- Houses a robot's cameras; tilts 45° down and 90° up.
- Datum: where tilt axis (y, left) and pan axis cross; x forward, z up.
- Tilt joint: cylinder 40.8 across on the y axis, from y = -67 to 24, on a stalk as wide that comes up the pan axis.
- Front plate at x = 66: y = -92 to 104, bottom at z = -14 on the right and 9 on the left. M2.5 screws at (y, z) = (-87.5, -9.5), (-35, -9.5), (99.5, 13.5).
- Lid at z = 57.5: M2.5 at x = 34, -3, -40, y = -89 and 101.
- Mounting lug under z = 21: M3 at (±7.5, -79), (±14, -75); lead hole 8 across at (0, -78.3).
- Circuit board, 70 x 72, centred at (-28, -8), underside at z = 30, M3 at ±31, ±32.
- Zoom camera's underside at z = 21, M3 at (-20, 79).
- Speaker and microphone in the right wall.
- Also on the right wall, at (x, z): service cover, 16 x 44, on M3 at (-31, -2) and (-31, 30); M3 vent screw at (-23, 46), which lets the air out as the head is filled with dry gas.
- Watertight, light. 200 yearly.

The joint has to swing inside the head's outline, so the underside has a tunnel with its roof at z = 21. That clears the 40.8 mm cylinder by 0.6 mm.

At 200 a year I mill the shell from a block of 6061-T6. One piece has no seams to seal, and the cutter reaches it from above, below, the front and the right. Walls and tunnel roof are 2 mm, and the skirt beside the tunnel is 3 mm. Inner corners are about 5 mm in radius, for a stiff cutter.

The room follows what goes in. It is deeper on the left, where the long zoom camera lies, and at the front it drops lower ahead of the tunnel and beside it for the low sensors. The board stands on four 7 mm posts, and a 9 mm post carries the camera's tail.

Threads for the lid and front plate sit in bosses that stay blind, so they let no water in. Small holes behind shallow recesses pass the sound.

The vent screw's hole can't be blind. Drilled 6 mm deep, like the service cover's thread beside it, it would end 1.5 mm short of the room, and no air would get out. So its 2.5 mm drill goes right through the 7.5 mm of wall and pad. The hole leads into the room, so once the head is filled the screw goes in with sealing thread locker, to keep water out.

The model, in build123d:

```python
"""Head shell."""

import math
from functools import cache
from build123d import *

MODULE_D = 40
PORT_FLOOR = 7.5
MODULE_STEP = 90  # places the lug's holes to the right of the pan axis
PORT_SCREWS = [(11, -7.5), (11, 7.5)]
FACE_X = 72
FACE_T = 6
BACK_X = -78
CHIN_X = 22
THROAT_X = 44
HEAD_RIGHT = -92
HEAD_LEFT = 104
HEAD_DEEP = -14
HEAD_SHALLOW = 9
CHIN_Y = (29, 59)
SHELL_TOP = 57.5
SHELL_WALL = 2
TUNNEL_Z = 21
TUNNEL_Y = 28
SKIRT_T = 3
HEAD_LID_SCREWS = [(x, y) for x in (34, -3, -40) for y in (HEAD_RIGHT + 3, HEAD_LEFT - 3)]
FACE_SCREWS = [(-87.5, -9.5), (-35, -9.5), (99.5, 13.5)]
WINDOWS = {"Thermal camera": (-60, 21.5, "large"), "Rangefinder": (33, 38, "middle"), "Zoom camera": (79, 38, "middle"),
           "Illuminator": (-8, 39, "small"), "Drive camera": (-16, 2, "tiny"), "Lamp": (19, 2, "tiny")}  # y, z, bezel
SENSORS = {"Thermal camera": (44, 40), "Rangefinder": (28, 56), "Zoom camera": (34, 95), "Illuminator": (24, 30), "Drive camera": (20, 18), "Lamp": (20, 18)}
ZOOM_FOOT_X = -20
GRILLES, GRILLE_L, GRILLE_W = [(51, 29), (-59, 30)], 32, 13
SERVICE_AT = (-31, 14)
SERVICE_SCREWS = (-16, 16)
VENT_AT = (-23, 46)
LUG_FACE_Y = MODULE_D / 2 - MODULE_STEP
LUG_PINS = [(y, x - MODULE_STEP) for x, y in PORT_SCREWS]
LUG_SCREWS, LUG_LEAD = [(x, LUG_FACE_Y - 5) for x in (-14, 14)], (0, PORT_FLOOR + 4.2 - MODULE_STEP)
HEAD_BOARD_AT, HEAD_BOARD, HEAD_BOARD_Z = (-28, -8), (70, 72, [(x, y) for x in (-31, 31) for y in (-32, 32)]), 30
PITCH = {2: 0.4, 2.5: 0.45, 3: 0.5, 4: 0.7, 5: 0.8, 6: 1, 8: 1.25}
CLEAR = {2: 2.4, 2.5: 2.9, 3: 3.4, 4: 4.5, 5: 5.5}
SUNK_HEAD = 2.24  # times the thread
RIBBON_HOLE = 8
X, Y, Z = Vector(1, 0, 0), Vector(0, 1, 0), Vector(0, 0, 1)
UNDER = (Align.CENTER, Align.CENTER, Align.MAX)
CUT = Mode.SUBTRACT


def facing(point, way, x_dir=None):
    """A place on a face that looks along way."""
    return Plane(point, z_dir=way, x_dir=x_dir).location


def on(points, z, way=Z):
    """Places at height z, on a face that looks up or down."""
    return [facing((x, y, z), way, X) for x, y in points]


def shifted(points, dx, dy=0):
    return [(x + dx, y + dy) for x, y in points]


def outline(*corners, plane=Plane.XY):
    """A sketch through corners; a third number rounds that corner."""
    anticlockwise = sum(a[0] * b[1] - a[1] * b[0] for a, b in zip(corners, corners[1:] + corners[:1])) > 0
    with BuildSketch(plane) as sketch:
        Polygon(*[c[:2] for c in corners][::1 if anticlockwise else -1], align=None)
        for x, y, r in (c for c in corners if len(c) > 2):
            fillet(vertices().sort_by_distance((x, y, 0))[0], r)
    return sketch.sketch


def oblong(x0, x1, y0, y1, r=0):
    return outline(*[(x, y, r) if r else (x, y) for x, y in ((x0, y0), (x1, y0), (x1, y1), (x0, y1))])


def discs(points, d):
    with BuildSketch() as sketch:
        with Locations(*points):
            Circle(d / 2)
    return sketch.sketch


def slot(length, width, at=(0, 0), angle=0):
    with BuildSketch() as sketch:
        with Locations(at):
            SlotOverall(length, width, rotation=angle)
    return sketch.sketch


def grown(sketch, amount):
    with BuildSketch() as result:
        add(sketch)
        offset(amount=amount)
    return result.sketch


def rounded(room, r):
    """What a cutter of this radius reaches of a room."""
    return Sketch() + [grown(core, r) for core in grown(room, -r).faces()]


def pocket(room, bosses, boss_d, corner_r):
    """room less round bosses, with every inside corner rounded."""
    return grown(grown(room, -corner_r) - discs(bosses, boss_d + 2 * corner_r), corner_r)


def prism(sketch, start, end, mode=Mode.ADD, plane=Plane.XY, taper=0):
    """Extrudes a sketch from start to end along the plane's normal."""
    way = plane.z_dir * math.copysign(1, end - start)
    laid = [plane.offset(start).location * face for face in sketch.faces()]
    extrude([face if face.normal_at().dot(way) > 0 else -face for face in laid], abs(end - start), dir=way, taper=taper, mode=mode, clean=False)


def holes(places, d, depth):
    with Locations(*places):
        Cylinder(d / 2, depth, align=UNDER, mode=CUT)


def funnel(places, mouth, d):
    with Locations(*places):
        Cone(d / 2, mouth / 2, (mouth - d) / 2, align=UNDER, mode=CUT)


def tapped(places, d, depth):
    """A blind thread, drilled two pitches deeper."""
    holes(places, d, depth)
    holes(places, d - PITCH[d], depth + 2 * PITCH[d])


def countersunk(places, d, depth):
    holes(places, CLEAR[d], depth)
    funnel(places, SUNK_HEAD * d, CLEAR[d])


def board_holes(at, board):
    return shifted(board[2], *at)


def face_outline(top, inset=0):
    """Deep on the right and shallow on the left; y and z."""
    bend = inset / 3
    return outline((HEAD_RIGHT + inset, top), (HEAD_RIGHT + inset, HEAD_DEEP + inset), (CHIN_Y[0] - bend, HEAD_DEEP + inset), (CHIN_Y[1] - bend, HEAD_SHALLOW + inset, 6),
                   (HEAD_LEFT - inset, HEAD_SHALLOW + inset), (HEAD_LEFT - inset, top))


def right_side(points, out=0):
    return [facing((x, HEAD_RIGHT - out, z), -Y, X) for x, z in points]


def on_face(points, x=FACE_X):
    return [facing((x, y, z), X, Y) for y, z in points]


SERVICE_HOLES = [(SERVICE_AT[0], SERVICE_AT[1] + z) for z in SERVICE_SCREWS]
SOUND_HOLES = [(x, z + 4) for x, z in GRILLES]
ZOOM_FOOT, ZOOM_Z = (ZOOM_FOOT_X, WINDOWS["Zoom camera"][0]), WINDOWS["Zoom camera"][1] - SENSORS["Zoom camera"][0] / 2


@cache
def head_room():
    pad = oblong(HEAD_LID_SCREWS[-1][0], VENT_AT[0] + 4, HEAD_RIGHT, HEAD_RIGHT + 7.5)  # gives the threads in the right wall their depth, and keeps the service cover's blind
    return pocket(oblong(BACK_X + SHELL_WALL, FACE_X + 20, HEAD_RIGHT + SHELL_WALL, HEAD_LEFT - SHELL_WALL) - pad, HEAD_LID_SCREWS, 8, 5)


@cache
def make_head_shell():
    with BuildPart() as shell:
        front, wall = FACE_X - FACE_T, SHELL_WALL
        prism(face_outline(SHELL_TOP), BACK_X, front, plane=Plane.YZ)
        prism(oblong(BACK_X - 20, CHIN_X, HEAD_RIGHT + SKIRT_T, HEAD_LEFT + 20, 5), HEAD_DEEP, HEAD_SHALLOW, CUT)
        tunnel = outline((BACK_X - 20, HEAD_RIGHT + SKIRT_T), (CHIN_X, HEAD_RIGHT + SKIRT_T, 5), (CHIN_X, -TUNNEL_Y, 3), (THROAT_X, -TUNNEL_Y, 5), (THROAT_X, TUNNEL_Y, 5), (BACK_X - 20, TUNNEL_Y))
        prism(tunnel, HEAD_DEEP, TUNNEL_Z, CUT)  # the tilt joint and its stalk swing in this tunnel
        prism(head_room(), SHELL_TOP, TUNNEL_Z + wall, CUT)
        prism(rounded(head_room() & oblong(BACK_X, THROAT_X + 9, TUNNEL_Y + wall, HEAD_LEFT), 4.9), SHELL_TOP, HEAD_SHALLOW + wall, CUT)
        throat = pocket(face_outline(TUNNEL_Z + 16, wall), FACE_SCREWS, 7, 5)
        prism(throat, THROAT_X + wall, front, CUT, Plane.YZ)
        for y0, y1, top in ((HEAD_RIGHT, -TUNNEL_Y - wall, TUNNEL_Z + 10), (TUNNEL_Y + wall, CHIN_Y[1], TUNNEL_Z)):  # deeper on each side of the tunnel
            prism(rounded(throat & oblong(y0, y1, HEAD_DEEP, top), 4.9), CHIN_X + wall, front, CUT, Plane.YZ)
        posts = board_holes(HEAD_BOARD_AT, HEAD_BOARD)
        prism(discs(posts, 7), TUNNEL_Z + wall, HEAD_BOARD_Z)
        tapped(on(posts, HEAD_BOARD_Z), 3, 5.5)
        prism(discs([ZOOM_FOOT], 9), HEAD_SHALLOW + wall, ZOOM_Z)
        countersunk(on([ZOOM_FOOT], HEAD_SHALLOW, -Z), 3, ZOOM_Z - HEAD_SHALLOW)
        tapped(on(HEAD_LID_SCREWS, SHELL_TOP), 2.5, 6.5)
        tapped(on_face(FACE_SCREWS, front), 2.5, 7)
        holes(on(LUG_PINS + LUG_SCREWS, TUNNEL_Z + wall), CLEAR[3], wall)
        holes(on([LUG_LEAD], TUNNEL_Z + wall), RIBBON_HOLE, wall)
        for place in right_side(GRILLES):
            prism(slot(GRILLE_L, GRILLE_W, angle=90), 0, -0.8, CUT, Plane(place))
        holes(right_side(SOUND_HOLES), 4, wall)
        holes(right_side(SERVICE_HOLES[:1]), 3, SKIRT_T)
        tapped(right_side(SERVICE_HOLES[1:]), 3, 5)
        holes(right_side([VENT_AT]), 3, 5)
        holes(right_side([VENT_AT]), 3 - PITCH[3], 8)  # right through wall and pad, to let the air out
    return shell.part


result = make_head_shell()
```
